A robot's mounting plate sits on a steel core, and the thin housing round that core ends 2 mm below the plate; this piece closes the gap against dust and keeps the housing from rattling, but must carry none of the robot's load. The plate and the housing are both 296 mm square with 57 mm corner radii. The housing's sheet walls stand 2.5 to 4 mm inside that outline, and its corner posts reach up to 6 mm inside. At 125 mm from the centre both ways, each corner has a 6 mm locating pin that passes from the plate into a 15 mm boss on the post. 100 a year, indoors.

The gap is only 2 mm and the housing's height will vary, so a soft seal is needed. I use closed-cell foam, which keeps dust out and yields easily enough to leave the load on the steel core.

The sheet is 3 mm thick and is squeezed by a third when fitted. That presses the posts and walls down lightly.

The outer edge lies 0.5 mm inside the housing's outline, so that the foam does not stick out past the plate. From the side it still shows as a thin line in the gap. The band is 7.5 mm wide and ends 8 mm inside, which covers both the walls and the 6 mm depth of the posts.

Round each pin the band widens into a 16 mm disc with a 6.6 mm hole. The discs cover the bosses, and the pins hold the limp ring in place during assembly.

It is cut by laser in one piece. A hundred a year do not call for a cutting die.

The part in CadQuery (millimetres):

```python
"""Riser gasket. At its free thickness; it holds the posts and panels down."""

import cadquery as cq


def corners(x, y):
    return [(x, y), (-x, y), (-x, -y), (x, -y)]


CLEAR = {2.5: 2.9, 3: 3.4, 4: 4.5, 5: 5.5, 6: 6.6, 8: 9, 10: 11, 12: 13.5}
CORNER_R = 57
PORT = 34
TRIM_GASKET = (3, 8)
RISER = (148, 148)


def ports(room):
    half_x, half_y = room
    return corners(half_x - CORNER_R + PORT, half_y - CORNER_R + PORT)


def rounded(room, height, inset=0.0):
    half_x, half_y = room
    return (
        cq.Workplane("XY")
        .rect(2 * (half_x - inset), 2 * (half_y - inset))
        .extrude(height)
        .edges("|Z")
        .fillet(CORNER_R - inset)
    )


room = RISER
thickness, width = TRIM_GASKET

frame = rounded(room, thickness, 0.5).cut(rounded(room, thickness, width))
lugs = cq.Workplane("XY").pushPoints(ports(room)).circle(width).extrude(thickness)
holes = cq.Workplane("XY").pushPoints(ports(room)).circle(CLEAR[6] / 2).extrude(thickness)

gasket = frame.union(lugs).cut(holes)

result = gasket
```
